A small ball bearing, 10 x 19 x 5 mm, sits flush in the lid of a gear case inside the robot's forearm. Its pocket opens toward the case, so something must stop it from sliding out.

Take the joint between case and lid as zero. On the case's side there is a round recess, 35.4 mm across and 0.5 deep, round a gear room of 33.5 mm. The room of the motor's pinion, 25 mm across and 25 mm off centre, breaks into both. In the lid an O-ring groove begins at 35.9 mm. A gear hub, 12.5 mm across, passes through to the bearing's inner ring, and widens to 17 mm at 1.5 mm from the joint. It is a spur gear, and the pinion's teeth reach 1 mm past its own at each end.

When the wrist is pushed on, the shaft may press the bearing out with 50 N. There is grease on both sides. 1,500 a year.

With only 0.5 mm of depth, this has to be a thin flat ring, held at its rim between case and lid.

Outside it is 35.2 mm: it drops into the recess, rests by 0.85 mm on the ledge round the gear room and stays inside the O-ring's groove. The 16.5 mm bore covers the bearing's outer ring by 1.25 mm and leaves the inner ring free. The hub passes with 2 mm to spare all round, and its wider part stays 1 mm away.

Under 50 N the ring bends like a disc spring, at 6 × 50 × 8.3/(2π × 0.5² × 8.25 × ln(17.6/8.25)) = about 250 MPa. The pinion's room takes away about 55° of the ledge, which raises the stress beside the gap. If the fit calls for a ring of only 0.4 mm, the stress is (0.5/0.4)² = 1.56 times as high, about 400 MPa. Hardened spring steel strip yields above 1000 MPa, and would bear even twice the 400. The ring is laser-cut from it, with brushed edges.

The fit is the weak spot. Tolerances of recess and bearing can add up to 0.1 mm of play or squeeze. Against the squeeze, thickness is picked at assembly in steps of 0.02 mm: the recess's depth, less whatever the bearing stands proud. A ring thicker than the recess would hold the lid off the case. The play stays, since a flat ring can't reach a bearing that lies below the lid's face. The spur gear can bear it: it makes no thrust, and has 1 mm to spare at each end of the pinion.

The model, in CadQuery:

```python
"""Bearing keeper. It shuts the drive shaft's bearing into the lid.

z = 0 is its face on the case's ledge, and the joint is at z = 0.5."""

import cadquery as cq

SHIM = 0.5  # the ring's nominal thickness and its recess's depth; the ring is picked in steps of 0.02 to fit


def shim(bore, outside):
    return cq.Workplane("XY").circle(outside / 2).circle(bore / 2).extrude(SHIM)


KEEPER_SEAT_D = 35.4
LID_BORE_D = 16.5

result = shim(LID_BORE_D, KEEPER_SEAT_D - 0.2)
```
